Please design the inner face of the door for a UV photography cabinet, 300 a year. It sits in a folded door shell, 398 x 481 mm and 19 mm deep inside, level with the shell's rim. Positions run from the door's centre line (hinge side positive) and its bottom edge.

- Foam strips, 12 mm wide and 384 x 433 mm outside, start at height 9 and push back with 67 N.
- A 16 mm pot magnet on the cabinet meets it at -166, 238 and must hold with 65 N.
- A 4 mm pin at -170, 466 stands 8.5 mm out and works the UV interlock.
- Hinges at heights 58, 226 and 394 have two M4 screws each, 25 mm apart and 10.25 mm behind the face.
- The shell's M4 screws enter the opposite edge at the same heights, 10 mm behind the face.
- An earth lead connects at 150, 268.

The open door may be pushed against its hinge stops with 70 N, 364 mm from their axis.

The magnet decides the material: it needs steel to pull on, which rules out aluminium and 304 stainless. I use 1.5 mm DC01, laser-cut, folded and powder-coated.

The liner is a shallow tray of 397.2 x 480.2 mm, which leaves 0.4 mm of play a side in the shell. Its flat face runs 3.6 mm past the foam on the hinge and handle sides, so no strip lies on a bend. The walls stiffen the face against the foam's 67 N and give the screws something to enter. They are 17.5 mm high, 1.5 mm short of the shell's front sheet.

A push on the open door puts 70 N x 0.364 m = 25 N m on the hinges. Six pressed-in M4 nuts in the hinge-side wall take it, in 5.4 mm holes, and three more on the other side hold the shell. The interlock pin is pressed into a 4.5 mm hole, and the earth stud into a 4 mm one.

The model, in FreeCAD:

```python
"""Door liner.

The origin is the middle of the face that meets the cabinet: the hinge side is -x, the door's top +y, and the walls rise toward +z.
The heights written below (70, 238, 406, 478, 280) count from 12 mm under the door's bottom edge.
"""

import FreeCAD as App
import Part
from FreeCAD import Vector

WIDTH = 400
SHEET, THIN = 1.5, 1  # every bend has an inside radius of one thickness
FIT = 0.4  # play a side where one folded pan goes over another
DOOR_W, DOOR_Z, DOOR_T = WIDTH, (12, 495), 20
DOOR_H, DOOR_MID = DOOR_Z[1] - DOOR_Z[0], sum(DOOR_Z) / 2
DOOR_GAP = 4.5
HINGE_Z = (70, 238, 406)
HINGE_SCREWS = 25
SWITCH_X = -170
SWITCH_Z = 478
PIN_HOLE = 4.5
UP, RIGHT = Vector(0, 0, 1), Vector(1, 0, 0)
BOTH = (1, -1)

LEAF_SEATS = [Vector(-DOOR_W / 2, z + s * HINGE_SCREWS / 2 - DOOR_MID, (HINGE_SCREWS - DOOR_GAP) / 2)
              for z in HINGE_Z for s in BOTH]
LINER_SEATS = [Vector(DOOR_W / 2, z - DOOR_MID, DOOR_T / 2) for z in HINGE_Z]
EARTH_STUD = Vector(-150, 280 - DOOR_MID, 0)
DOOR_PIN = Vector(-SWITCH_X, SWITCH_Z - DOOR_MID, 0)
CLINCH_HOLE = {"Clinch nut M4": 5.4, "Earth stud": 4, "Door pin": PIN_HOLE}


def holes(places, d, axis, reach=6):
    """Round holes through the sheet at places."""
    return [Part.makeCylinder(d / 2, 2 * reach, place - axis * reach, axis) for place in places]


def bend(length, t):
    """The curved metal of a bend that starts on the x axis and runs toward +y."""
    x = length / 2
    profile = Part.makePolygon([Vector(-x, 0, 0), Vector(x, 0, 0), Vector(x, 0, t), Vector(-x, 0, t), Vector(-x, 0, 0)])
    return Part.Face(profile).revolve(Vector(0, 0, 2 * t), RIGHT, 90)


def pan(w, d, t, height):
    """A tray whose four flanges close at the corners."""
    flat_w, flat_d = w - 4 * t, d - 4 * t
    flat = Part.makeBox(flat_w, flat_d, t, Vector(-flat_w / 2, -flat_d / 2, 0))
    long, short = w - 2 * t - 0.4, d - 2 * t - 0.4
    folds = []
    for angle, reach, span, length in ((0, d, flat_w, long), (180, d, flat_w, long),
                                       (270, w, flat_d, short), (90, w, flat_d, short)):
        flange = Part.makeBox(length, t, height - 2 * t, Vector(-length / 2, t, 2 * t))
        for piece in (bend(min(length, span), t), flange):
            piece.translate(Vector(0, reach / 2 - 2 * t, 0))
            piece.rotate(Vector(0, 0, 0), UP, angle)
            folds.append(piece)
    return flat.multiFuse(folds).removeSplitter()


liner = pan(DOOR_W - 2 * (THIN + FIT), DOOR_H - 2 * (THIN + FIT), SHEET, DOOR_T - 2.5)
clinch_holes = (holes(LEAF_SEATS + LINER_SEATS, CLINCH_HOLE["Clinch nut M4"], RIGHT)
                + holes([EARTH_STUD], CLINCH_HOLE["Earth stud"], UP)
                + holes([DOOR_PIN], CLINCH_HOLE["Door pin"], UP))

result = liner.cut(Part.makeCompound(clinch_holes))
Part.show(result)
```
